Design the driving member of a small dry friction clutch. It sits on a gearmotor's shaft and lets a robot's head slip at 4.5 N m when someone pushes it. Distances count outward from the shaft's shoulder.

- Shaft: 8 mm across, 17.5 mm long beyond a 10 mm shoulder. Its key is 2 mm wide and 14 long, starts at 0.5 mm and rises to 4.8 mm from the axis.
- Stack to be carried, in this order: friction washer 16.3 × 40 × 1, driven disc 2 mm thick, a second such washer, a 2 mm pressure plate that must turn with the hub and has a 16.3 mm bore with flats 14.3 apart, a disc spring 1.55 mm high when set, and an M16 × 1.5 nut 8 mm high.
- Spring force: 430 N.
- Surrounding bore: 45 mm. A radial access hole for a hexagon key lies at 2.75 mm.
- It must not creep along the shaft.
- 800 a year.

The hub is turned from 303 stainless bar, which cuts cleanly and will not rust under the friction washer. Friction face, bore and thread come from one chucking, so the washers press evenly.

The flange is 40 mm across, like the washers, and clears the surrounding bore by 2.5 mm. Its 5.5 mm thickness gives room for a radial M3 thread at 2.75 mm, in line with the access hole. The grub screw bears on the key and stops the hub from creeping.

The sleeve is 16 mm across for the nut's thread. Two flats, 14 mm apart, turn the pressure plate with the hub, so the nut is not rubbed loose. Flange and stack take 21.05 mm, and the sleeve ends at 22.5, just past the nut.

The keyway's floor clears the key by 0.2 mm, so its flanks carry the torque: 4,500 / 4.4 = 1,020 N on 0.8 × 11.8 mm, which the grub screw's hole leaves, or 108 MPa.

CAD program (FreeCAD, mm):

```python
"""Clutch hub."""

import FreeCAD as App
import Part
from FreeCAD import Vector

TILT_SHAFT_D = 8
KEY_W = 2
KEY_TOP = 4.8
CLUTCH_D = 40
CLUTCH_FLANGE = 5.5
CLUTCH_SLEEVE_D = 16
CLUTCH_L = 22.5
CLUTCH_FLATS = 14
SIDES = (-1, 1)


def turned(*profile):
    """A body of revolution about z, from points (diameter, z)."""
    points = [Vector(0, d / 2, z) for d, z in profile]
    face = Part.Face(Part.makePolygon(points + points[:1]))
    # two half turns, with their seams in the middle of the flats
    half = face.revolve(Vector(0, 0, 0), Vector(0, 0, 1), 180)
    return half.fuse(half.mirror(Vector(0, 0, 0), Vector(1, 0, 0)))


sleeve = CLUTCH_SLEEVE_D
hub = turned((0, CLUTCH_FLANGE), (sleeve, CLUTCH_FLANGE), (sleeve, CLUTCH_L - 1), (sleeve - 2, CLUTCH_L), (0, CLUTCH_L))
for side in SIDES:
    y = side * (CLUTCH_FLATS + sleeve) / 2
    hub = hub.cut(Part.makeBox(sleeve, sleeve, CLUTCH_L, Vector(-sleeve / 2, y - sleeve / 2, CLUTCH_FLANGE)))
hub = hub.fuse(Part.makeCylinder(CLUTCH_D / 2, CLUTCH_FLANGE)).removeSplitter()
hub = hub.cut(Part.makeCylinder(TILT_SHAFT_D / 2, CLUTCH_L))
hub = hub.cut(Part.makeBox(KEY_TOP + 0.2, KEY_W, CLUTCH_L, Vector(0, -KEY_W / 2, 0)))
# the grub screw bears on the key
hub = hub.cut(Part.makeCylinder(3 / 2, CLUTCH_D, Vector(0, 0, CLUTCH_FLANGE / 2), Vector(1, 0, 0)))  # M3

result = hub.removeSplitter()
Part.show(result)
```
